Closing the rear of a 0.6 MPa air cylinder, this plug rests on a circlip, from whose inner face heights are taken, and sits in a 40 mm bore that narrows to 38 mm at a step 4.45 mm up. The piston's flat rear face stops on it at 10.25 mm with 1.09 kN, and a bolt head 12.9 mm across projects 1 mm from the middle of that face. Air enters from the side through a 2 mm hole centred at 6.25 mm and must spread freely, an O-ring of 1.5 mm cord seals the 40 mm bore, and customers pull the plug out from behind to change seals; 600 are made each year.

The plug is round, so it is turned from 6061 bar, parted off, faced and hard anodised.

Its rim is 39.9 mm in diameter and 4.3 mm high, 0.15 mm less than the space below the step, so the circlip can spring fully into its groove. The O-ring groove in the rim has a 37.6 mm floor.

Above the rim a 30 mm boss rises to 10.25 mm and stops the piston. It leaves a 4 mm wide ring inside the 38 mm opening, where the air arrives and spreads. An 18 mm pocket, 1.5 mm deep, clears the bolt's head by 0.5 mm. The remaining stop face is about 406 mm², so 1.09 kN presses with only 2.7 N/mm².

A blind M4 thread in the rear takes a screw to pull the plug out. The drill ends 1.75 mm short of the pocket, so it does not leak.

The model, in FreeCAD:

```python
"""Cap. z = 0 lies on the circlip; the piston stops on the boss."""

import math
import FreeCAD as App
import Part
from FreeCAD import Vector

PISTON_TRAVEL = 8.5  # the piston's way from stop to stop
EDGE = 0.3
LEAD = 0.5
GLAND_DEPTH = 1.2
GLAND_W = 2
DRILL_POINT = 140
TAP_DRILL = {3: 2.5, 4: 3.3, 5: 4.2, 6: 5, 8: 6.8}
PITCH = {3: 0.5, 4: 0.7, 5: 0.8, 6: 1, 8: 1.25}
BODY_H = 52
RECESS_H = 2
SEAT_D = 40  # seat of the cap
CLIP_T = 1.75
CLIP_RIM = 2
PLUG_H = 6
BOSS_H = 7
PISTON_H = 20
NEST_H = 5.5
CAP_RIM, CAP_PLAY, CAP_GLAND_Z, CAP_BOSS_D, CAP_POCKET_D, CAP_POCKET_H = 4.3, 0.1, 1.5, 30, 18, 1.5
PULL_M, PULL_THREAD = 4, 5  # a screw in this blind thread draws the cap out
CAP_EDGE = 0.2
BOSS_Z = BODY_H - PLUG_H - BOSS_H
PISTON_Z = BOSS_Z + NEST_H - PISTON_H
CLIP_Z = RECESS_H + CLIP_RIM
CAP_Z = CLIP_Z + CLIP_T
CAP_H = PISTON_Z - PISTON_TRAVEL - CAP_Z


def point_length(d):
    return d / 2 / math.tan(math.radians(DRILL_POINT / 2))


def drilled_depth(m, thread):
    """Full-diameter depth of the tap drill for a blind thread."""
    return thread + 2 * PITCH[m]


def groove(floor, rim, z, width):
    """The ring of a groove between two diameters, from z upward."""
    base = Vector(0, 0, z)
    return Part.makeCylinder(rim / 2, width, base).cut(Part.makeCylinder(floor / 2, width, base))


def gland(bore, z):
    """The groove of an O-ring that seals in that bore."""
    return groove(bore - 2 * GLAND_DEPTH, bore, z, GLAND_W)


def chamfered_disc(d, height, size):
    """A cylinder on z = 0 with a chamfer around its top."""
    disc = Part.makeCylinder(d / 2, height)
    top = [e for e in disc.Edges if abs(e.CenterOfMass.z - height) < 1e-6]
    return disc.makeChamfer(size, top)


def tapped_hole(m, thread):
    """A blind thread upward from z = 0, with its chamfer and the tap drill's end."""
    core, depth = TAP_DRILL[m], drilled_depth(m, thread)
    mouth = Part.makeCone(m / 2 + EDGE, m / 2, EDGE)
    major = Part.makeCylinder(m / 2, thread - EDGE, Vector(0, 0, EDGE))
    drill = Part.makeCylinder(core / 2, depth - thread, Vector(0, 0, thread))
    point = Part.makeCone(core / 2, 0, point_length(core), Vector(0, 0, depth))
    return mouth.multiFuse([major, drill, point]).removeSplitter()


pull_hole = tapped_hole(PULL_M, PULL_THREAD)
rim = chamfered_disc(SEAT_D - CAP_PLAY, CAP_RIM, CAP_EDGE)
boss = chamfered_disc(CAP_BOSS_D, CAP_H, LEAD)
cap = rim.fuse(boss).removeSplitter()
cap = cap.cut(gland(SEAT_D, CAP_GLAND_Z))
# room for the bolt's head
cap = cap.cut(Part.makeCylinder(CAP_POCKET_D / 2, CAP_POCKET_H, Vector(0, 0, CAP_H - CAP_POCKET_H)))
cap = cap.cut(pull_hole)

result = cap.removeSplitter()
Part.show(result)
```
